In a rotary table's disc clamp, three turning discs 0.8 mm thick are bolted to the spindle, and this ring keeps each from the next near the bore. Between two turning discs lies a standing disc, also 0.8 mm thick with a 216 mm bore, which must have 0.1 mm free on both sides when released. The spindle's pilot is 108 mm, the faces that pinch the pack reach 150 mm diameter, and 18 M8 screws pass through on a 126 mm circle, each pulling about 16 kN. Up to 1,630 Nm crosses the ring when the clamp holds. It runs wet in gear oil, and 100 are needed a year.

Thickness is what matters here: 0.8 for the standing disc and 0.1 on each side make 1.0. A thicker ring would waste clamp travel, and a thinner one would let the discs drag.

Spring steel sheet is hard and flat, and so thin a ring would be awkward to hold in a lathe. It is cut by laser, which needs no tooling for 100 a year, and ground to thickness.

The bore is 108.2, an easy fit on the pilot. The outside is 148, just inside the pinching faces, so the whole ring is clamped.

The 18 holes are 8.4, so the screws locate nothing and friction carries the torque. 18 × 16 kN at 63 mm radius needs a friction coefficient of 0.09 for 1,630 Nm. Oiled faces give only about 0.08, so they are cleaned and joined with flange sealant.

The part in FreeCAD (millimetres):

```python
"""Turning spacer."""

import FreeCAD as App
import Part
from FreeCAD import Vector
import math

PZ = Vector(0, 0, 1)


def circle_of(count, diameter, z, start=0.0):
    """Evenly spaced places on a bolt circle about Z."""
    angles = [math.radians(start + 360 * k / count) for k in range(count)]
    return [Vector(diameter / 2 * math.cos(a), diameter / 2 * math.sin(a), z) for a in angles]


SPINDLE_D = 150
DISC_T = 0.8
DISC_GAP = 0.1
SPACER_T = DISC_T + 2 * DISC_GAP
ROTOR_DISC_BORE = 108.2
DISC_HOLE = 8.4
CASING_BACK = 124.5
DISC_SCREWS = circle_of(18, 126, CASING_BACK)


def on_level(places, z):
    return [Vector(p.x, p.y, z) for p in places]


def holes(places, way, *steps):
    """Holes from places along way; each step is (diameter, depth)."""
    return [Part.makeCylinder(d / 2, depth, p, way) for p in places for d, depth in steps]


bore = ROTOR_DISC_BORE
outside = SPINDLE_D - 2
thickness = SPACER_T
places = DISC_SCREWS
hole = DISC_HOLE

ring = Part.makeCylinder(outside / 2, thickness)
ring = ring.cut(Part.makeCylinder(bore / 2, thickness))
ring = ring.cut(holes(on_level(places, 0), PZ, (hole, thickness)))

result = ring.removeSplitter()
Part.show(result)
```
